Background: a robot joint's driver board and leads sit at the end of its housing and need a cover that comes off for service. Heights run along the barrel's axis, from where the neck's axis crosses it.

- Housing: 120 mm outside, ending on a plane that crosses the axis at 34 mm and is tilted 24°, rising toward the neck.
- A gasket needs a 2 mm gap, square to that plane.
- Three studs with M3 threads end at 84.3 mm, on a 60 mm circle, one of them toward the neck.
- Leads reach up to 87 mm, within 44 mm of the axis.
- Up to 70 °C inside; knocks from outside.
- People work beside it: no sharp edges.
- 180 a year. The tool may cost EUR 5,000.

A closed shell with screw bosses, 180 times a year, suits moulding if the tool stays simple. So everything draws along the axis: 1° of draft on the wall, tapered bosses and no undercut. Two mould halves part along the slanted edge. ABS stands 70 °C and takes knocks.

The top lies at 90 mm. With a 2.5 mm wall its underside is at 87.5 mm, just clear of the leads. The outer edge is rounded to 10 mm for the people beside it.

Three bosses reach down from the roof to the studs at 84.3 mm, so tightening the screws presses the boss onto the stud and doesn't bend the roof. They are about 8 mm across, with countersunk heads lying under the surface.

At the rim the outside lies within 0.5 mm of the barrel's skin. The edge follows the housing's slant, 2 mm away from it. So the studs, not the gasket, set the cap's height.

The rim's outer edge is rounded to 0.5 mm all the way round. Left sharp, it would come to 65° away from the neck, where it stands 0.4 mm proud of the barrel and a hand can catch on it. The rounding leaves at least 1.9 mm of flat rim for the gasket. The mould half that forms the inside shapes it, with the parting line just above it.

CAD program (build123d, mm):

```python
"""Large cap."""

from dataclasses import dataclass
from math import cos, radians, sin, tan
from build123d import *

CLEAR = {2.5: 2.9, 3: 3.4, 4: 4.5, 5: 5.5, 6: 6.6, 8: 9}
SINK_HEAD = 2.24  # ISO 10642, times the thread
SUNK = 0.25  # countersunk heads lie this far under the surface


@dataclass(frozen=True)
class Joint:
    """One size of joint. Its axis is z, its output points to -z and its neck to +x; the two axes cross at the origin."""

    name: str
    barrel: float
    neck: float
    wall: float
    out: float  # to the barrel's output end
    reach: float  # to the neck's end
    top: float  # to the top of the cap
    rim: float  # where the slanted rim crosses the axis
    slant: float
    cap_edge: float
    # All that follows lies inside
    ledge: float  # top of the shoulder that the cartridge is screwed to
    spigot: float
    spigot_len: float
    collar: float
    collar_len: float
    pocket: float
    radial_at: float
    screw: float
    screws: int
    pin: float  # two radial coiled spring pins clock each link and carry its torque; they take up the scatter of drilled holes
    gear_size: int
    gear: float
    gear_len: float
    gear_flange: float
    gear_pcd: float
    gear_screws: int
    gear_screw_len: float
    ring: float
    ring_pcd: float
    ring_holes: int
    ring_screw_len: float
    seal: float  # on the rotor shaft, in the gear's output ring
    seal_w: float
    spline: float
    wave_len: float
    wave_fit: float  # interference of the wave generator on the rotor shaft
    can: float
    can_flange: float
    can_end: float
    stator: float
    stator_len: float
    stack: float
    rotor: float
    rotor_bore: float
    bearing: str
    journal: float
    race: float
    race_w: float
    lip: float
    bore: float
    small_screw: float
    shield_pcd: float
    brake: float
    brake_len: float
    stud_pcd: float
    stud: float
    post: float
    encoder: float
    encoder_len: float
    tube: float
    tube_bore: float
    tail: float  # the tube's end, in its bearing
    tail_race: float
    tail_bearing: str
    board: float
    lead: float
    outlet: tuple  # the fused socket for the next thinner lead: its radius on the board, and its fuse in A
    coil: float  # radius of the camera lead's slack coil
    lead_z: float  # where the motor lead leaves the can
    grommet: tuple  # its hole, its bore and its length
    notch: tuple  # radius and size of the hole that lets the motor lead past the ledge
    torque: tuple  # rated and peak at the output, motor, brake: N m
    watts: int
    amps: float

    face = property(lambda s: -s.out - 1)  # where the next link seats
    gear_z = property(lambda s: s.face + s.collar_len)
    wave_z = property(lambda s: s.gear_z + s.seal_w + 1.5)
    can_z = property(lambda s: s.gear_z + s.gear_len)
    seat_z = property(lambda s: s.can_z + s.can_flange)
    front_z = property(lambda s: s.can_z + s.lip)
    rear_z = property(lambda s: s.can_end - SHIELD_PILOT)
    stator_z = property(lambda s: s.rear_z - 1 - s.stator_len)
    stack_z = property(lambda s: s.stator_z + (s.stator_len - s.stack) / 2)
    brake_z = property(lambda s: s.rear_z + s.race_w + WAVE_WASHER + s.lip)
    encoder_z = property(lambda s: s.brake_z + s.brake_len)
    board_z = property(lambda s: s.encoder_z + HEAD_T + s.stud)
    shaft_end = property(lambda s: s.encoder_z + 0.5 + s.encoder_len)
    ring_z = property(lambda s: s.shaft_end + 1)  # of the output encoder
    tail_z = property(lambda s: s.ring_z + s.encoder_len + 0.5)
    tube_end = property(lambda s: s.tail_z + TAIL_W)
    flats = property(lambda s: 0.95 * (s.journal - 1))  # they drive the brake disc
    seal_seat = property(lambda s: s.gear + 2)
    seal_depth = property(lambda s: 1 + s.collar_len / 2)
    coupler = property(lambda s: (s.stud_pcd / 2, 1.3 * s.small_screw + 2, s.board_z + BOARD_T + 2.6 * s.lead + 3))  # beside the stud at the neck
    rim_plane = property(lambda s: Plane(Pos(0, 0, s.rim) * Rot(0, -s.slant, 0)))


SHIELD_PILOT = 3
WAVE_WASHER = 1.2
HEAD_T = 2
BOARD_T = 1.6
CAP_WALL = 2.5
RIM_GAP = 2
CAP_DRAFT = 1
TAIL_W = 4
LARGE = Joint(
    "Large", barrel=120, neck=118, wall=5, out=67, reach=69, top=90, rim=34, slant=24, cap_edge=10,
    ledge=-6, spigot=100, spigot_len=12, collar=104, collar_len=8, pocket=86, radial_at=6, screw=4, screws=8, pin=5,
    gear_size=25, gear=110, gear_len=34, gear_flange=20, gear_pcd=102, gear_screws=12, gear_screw_len=35, ring=85, ring_pcd=77, ring_holes=16, ring_screw_len=16, seal=32, seal_w=4,
    spline=62, wave_len=10, wave_fit=0.04, can=92, can_flange=6, can_end=23, stator=76, stator_len=35, stack=25, rotor=46, rotor_bore=30,
    bearing="6805", journal=25, race=37, race_w=7, lip=1.5, bore=20, small_screw=3, shield_pcd=84,
    brake=70, brake_len=14, stud_pcd=60, stud=13, post=24, encoder=40, encoder_len=3.5, tube=18, tube_bore=15, tail=17, tail_race=23, tail_bearing="6703",
    board=88, lead=5, outlet=(37.5, 10), coil=20, lead_z=17, grommet=(8, 5, 7.5), notch=(50, 9), torque=(130, 180, 1.8, 1.5), watts=570, amps=12)
UP = (Align.CENTER, Align.CENTER, Align.MIN)
FLIP = Rot(180, 0, 0)


def polar(r, angle, z=0):
    return r * cos(radians(angle)), r * sin(radians(angle)), z


def circle_of(pcd, count, z, start=0, flip=False):
    return [Pos(polar(pcd / 2, start + 360 * k / count, z)) * (FLIP if flip else Pos()) for k in range(count)]


def countersunk(places, d, depth):
    with Locations(*places):
        CounterSinkHole(CLEAR[d] / 2, SINK_HEAD * d / 2 + SUNK, depth, counter_sink_angle=90)


def stud_circle(s, z, start=0):
    return circle_of(s.stud_pcd, 3, z, start)


def cap_body(s, inset=0):
    with BuildPart() as body:
        with BuildSketch():
            Circle(s.barrel / 2 - inset + s.rim * tan(radians(CAP_DRAFT)))
        extrude(amount=s.top - inset, taper=CAP_DRAFT)
        fillet(body.edges().sort_by(Axis.Z)[-1], s.cap_edge - inset)
    return body.part


s = LARGE

boss = s.board_z + BOARD_T + s.post
with BuildPart() as part:
    add(cap_body(s))
    add(cap_body(s, CAP_WALL), mode=Mode.SUBTRACT)
    split(bisect_by=s.rim_plane.offset(RIM_GAP))
    with Locations(*stud_circle(s, boss)):
        Cone(1.3 * s.small_screw, 1.4 * s.small_screw, s.top - 1 - boss, align=UP)
    fillet([edge for edge in part.edges(Select.NEW) if edge.center().Z > boss + 1], 1)
    countersunk(stud_circle(s, s.top), s.small_screw, s.top - boss)
    fillet(part.faces().filter_by(GeomType.PLANE).sort_by(Axis.Z)[0].outer_wire().edges(), 0.5)  # the rim's outer edge, which hands can reach

result = part.part
```
